We need the innermost of three holders for a rotor arm's root tube in a spraying drone, 800 a year. Datum: the tube's axis, at the plane of this holder's plate screws.

- Two plates lie 20 mm above and below the axis. Each has two holes for M3 screws, 19.5 mm either side of it.
- The tube is 30 mm outside with a 2 mm wall. It enters from outboard and must stop with its end 2 mm inboard of the datum plane.
- An M3 peg screw from above enters a hole in the tube 9.5 mm outboard, and fixes the tube's angle. Its head is 1.65 mm high and must stay under the upper plate.
- The next holder begins 16 mm outboard.
- Three 4 mm motor wires leave through the tube's end.

At full thrust the tube presses down here with 1.35 kN. The tube must come out for repair.

The holder has to grip, stop and index the tube, and also tie the two plates together. I mill it from 6061-T6, with an 8 mm web that spans the full 40 mm between the plates. That leaves 2.5 mm of metal either side of each M3 thread, and the threads are 7 mm deep.

A ring runs on to 15 mm outboard, 1 mm short of the next holder. The 30.1 mm bore grips 17 mm of tube and ends at a 2 mm lip. The lip's 27 mm opening catches 1.5 mm of the tube's wall and lets the wires through.

A 1 mm slit and one M3 pinch screw close the bore, so the tube can be released. A low ridge on top seats the peg screw 18.1 mm above the axis. This gives it 3 mm of thread, and its head ends just below the plate. The web is cut back between its screw lands and on the side away from the slit, to save weight.

The model, in FreeCAD:

```python
"""End clamp."""

import math
import FreeCAD as App
import Part
from FreeCAD import Vector

SIGNS = (-1, 1)
PITCH = {2.5: 0.45, 3: 0.5, 4: 0.7, 5: 0.8}
M3_LOOSE = 3.4
LEAD_IN = 0.5  # chamfer at the mouth of each socket
SLIT = 1
BAY = 40  # between the plates
SOCKET_BORE = 30.1
SOCKET_D = 34
CLAMP_SCREW_Y = 19.5
CLAMP_W = 48
CLAMP_T = 8
CLAMP_END = 15
CLAMP_TAP = 7
CLAMP_LIP, CLAMP_LIP_BORE = 2, 27  # the stub stops on this lip of the innermost clamp, whose peg screw sets the motor level
LUG_H = 12
PINCH_AT = 20.5
PEG_LAND, PEG_LAND_W = 18.1, 6  # a low ridge on each socket seats the peg screw and gives it 3 mm of thread


def hole(point, way, d, depth):
    return Part.makeCylinder(d / 2, depth, Vector(*point), Vector(*way))


def blind_thread(point, way, d, depth):
    return [hole(point, way, d, depth), hole(point, way, d - PITCH[d], depth + 2 * PITCH[d])]


def socket_bore(point, way, d, depth):
    mouth = Part.makeCone(d / 2 + LEAD_IN, d / 2, LEAD_IN, Vector(*point), Vector(*way))
    return [hole(point, way, d, depth), mouth]


def corners(x, y):
    return [(a * x, b * y) for a in SIGNS for b in SIGNS]


def rounded_bar(y, z, width, height, radius):
    """A bar through the web, centred at y, z, with its long edges rounded."""
    bar = Part.makeBox(CLAMP_T, width, height, Vector(-CLAMP_T / 2, y - width / 2, z - height / 2))
    return bar.makeFillet(radius, [e for e in bar.Edges if abs(e.CenterOfMass.x) < 0.01])


def clamp_web(notch):
    web = Part.makeBox(CLAMP_T, CLAMP_W, BAY, Vector(-CLAMP_T / 2, -CLAMP_W / 2, -BAY / 2))
    for s in SIGNS:
        web = web.cut(rounded_bar(0, s * (notch + 8.6 / 2), 30, 8.6, 4.2))
    return web.cut(rounded_bar(CLAMP_W / 2, 0, 13, 18, 4.2))


CLAMP_PINCH_X = (CLAMP_T / 2 + CLAMP_END) / 2


def polar(r, angle, y=0, z=0):
    return Vector(0, y + r * math.cos(angle), z + r * math.sin(angle))


def clamp_ring(out=CLAMP_W / 2, blend=4.2):
    """Section of a socket with its pinch lug, which points to -y, and the ridge of its peg screw, which points to +z."""
    r = SOCKET_D / 2
    lug = LUG_H / 2
    land = PEG_LAND_W / 2
    touch = math.atan2(land, PEG_LAND) + math.acos(r / math.hypot(PEG_LAND, land))
    left, right = math.pi / 2 + touch, math.pi / 2 - touch

    # centre of the blend between lug and socket
    root_z = lug + blend
    root_y = -math.sqrt((r + blend) ** 2 - root_z ** 2)
    root = math.atan2(root_z, root_y)
    halfway = (root - 1.5 * math.pi) / 2

    low, high = Vector(0, -out, -lug), Vector(0, -out, lug)
    low_root, high_root = Vector(0, root_y, -lug), Vector(0, root_y, lug)
    land_left, land_right = Vector(0, -land, PEG_LAND), Vector(0, land, PEG_LAND)
    curves = [
        Part.LineSegment(low, high),
        Part.LineSegment(high, high_root),
        Part.Arc(high_root, polar(blend, halfway, root_y, root_z), polar(r, root)),
        Part.Arc(polar(r, root), polar(r, (root + left) / 2), polar(r, left)),
        Part.LineSegment(polar(r, left), land_left),
        Part.LineSegment(land_left, land_right),
        Part.LineSegment(land_right, polar(r, right)),
        Part.Arc(polar(r, right), polar(r, (right - root) / 2), polar(r, -root)),
        Part.Arc(polar(r, -root), polar(blend, -halfway, root_y, -root_z), low_root),
        Part.LineSegment(low_root, low),
    ]
    return Part.Face(Part.Wire([c.toShape() for c in curves]))


clamp = clamp_web(PEG_LAND)
clamp = clamp.fuse(clamp_ring().extrude(Vector(CLAMP_END, 0, 0))).removeSplitter()

cuts = socket_bore((CLAMP_END, 0, 0), (-1, 0, 0), SOCKET_BORE, CLAMP_END + CLAMP_T / 2 - CLAMP_LIP)
for y, z in corners(CLAMP_SCREW_Y, BAY / 2):
    cuts += blind_thread((0, y, z), (0, 0, -z), 3, CLAMP_TAP)
cuts.append(hole((CLAMP_PINCH_X, -PINCH_AT, 0), (0, 0, 1), M3_LOOSE, LUG_H))
cuts.append(hole((CLAMP_PINCH_X, -PINCH_AT, 0), (0, 0, -1), 3, LUG_H))
cuts.append(Part.makeBox(3 * CLAMP_END, CLAMP_W / 2, SLIT, Vector(-1.5 * CLAMP_END, -0.75 * CLAMP_W, -SLIT / 2)))
cuts += socket_bore((-CLAMP_T / 2, 0, 0), (1, 0, 0), CLAMP_LIP_BORE, CLAMP_T)
cuts.append(hole((CLAMP_PINCH_X, 0, 0), (0, 0, 1), 3, SOCKET_D))
for tool in cuts:
    clamp = clamp.cut(tool)

result = clamp.removeSplitter()
Part.show(result)
```
